Please design the drive pin of a miniature stepping mechanism. It stands on a small acrylic wheel, 2.25 mm from its axis and 0.45 mm in from its rim, and pushes a slotted wheel round by one slot each turn.

Heights are from the face it stands on. The slotted wheel's body runs from 0.15 to 0.95 mm, and a fixed ceiling is at 1.15 mm. The slots are 1.0 mm wide. The carrying wheel can rise or tilt by up to 0.13 mm, and the pin must not touch the ceiling.

Below the face there is a 0.45 mm hole, countersunk at the top, through a 0.2 mm cap. It continues as a blind seat 0.9 mm deep in the wheel. The pin must also hold the cap in its angular position. The cap is clear and the wheel light grey; dark brown iron oxide powder fills a well in the wheel, under the cap and round the pin's seat. The implant's other acrylic pieces are bonded with UV-curing adhesive.

The drive gives 20 µN·m at most. Staff read the wheel's position through a clear lid by looking for the pin. It works in saline; 200 a year.

The load is tiny: 20 µN·m at 2.25 mm is 9 mN. Fit and visibility decide the shape.

The head is 0.9 mm across. That leaves 0.1 in the slot and brings its side flush with the wheel's rim. It is 0.95 tall, so it works over the full 0.8 mm of the slotted body and keeps 0.2 under the ceiling, more than the 0.13 of rise.

A spigot of 0.41 mm, 0.9 long, passes through the cap and 0.7 into the seat. It clocks the cap, and the 0.2 left below it takes surplus adhesive. Even with 9 mN at the very top, the bending stress in the spigot is only about 1.3 MPa. Its tip has a 0.1 chamfer.

The pin is specified in black acrylic, which is nearly lost against the dark powder round it; it must be changed to opaque white before it is made. Neither an opaque pin nor the grey wheel lets in enough light to be sure of curing UV adhesive in the seat, so the pin is set with a two-part epoxy of implant grade that cures at room temperature. Every surface is round about one axis, so the pin is turned from rod, spigot outward, and parted off.

The part in build123d (millimetres):

```python
"""Pin. z = 0 is the shoulder that stands on the cap."""

from build123d import *

FLOOR_Z = 0.5
LEAD_IN = 0.1  # chamfer on the spigot's tip
BOSS_H = 0.1
CAP_CLEAR, PIN_CLEAR = 0.15, 0.2  # over cap and pin; the carrying wheel's end play and tilt take 0.13
WHEEL_T = 0.8
COVER_T = 0.2  # the cap under the pin, and a cover on the slotted wheel
PIN_D = 0.9
DISC_T = 1.2  # under its cap
PILOT_PLAY = 0.04
SEAT_D = 0.45
SPIGOT_L = 0.9  # passes through the cap and clocks it
DISC_Z = FLOOR_Z + BOSS_H
CAP_Z = DISC_Z + DISC_T
PIN_Z = CAP_Z + COVER_T
WHEEL_Z = PIN_Z + CAP_CLEAR  # underside of the slotted wheel
COVER_Z = WHEEL_Z + WHEEL_T
CEILING_Z = COVER_Z + COVER_T
PIN_H = CEILING_Z - PIN_Z - PIN_CLEAR
UP = (Align.CENTER, Align.CENTER, Align.MIN)

with BuildPart() as pin:
    Cylinder(PIN_D / 2, PIN_H, align=UP)
    with Locations((0, 0, -SPIGOT_L)):
        Cylinder((SEAT_D - PILOT_PLAY) / 2, SPIGOT_L, align=UP)
    chamfer(pin.edges().sort_by(Axis.Z)[0], LEAD_IN)

result = pin.part
```
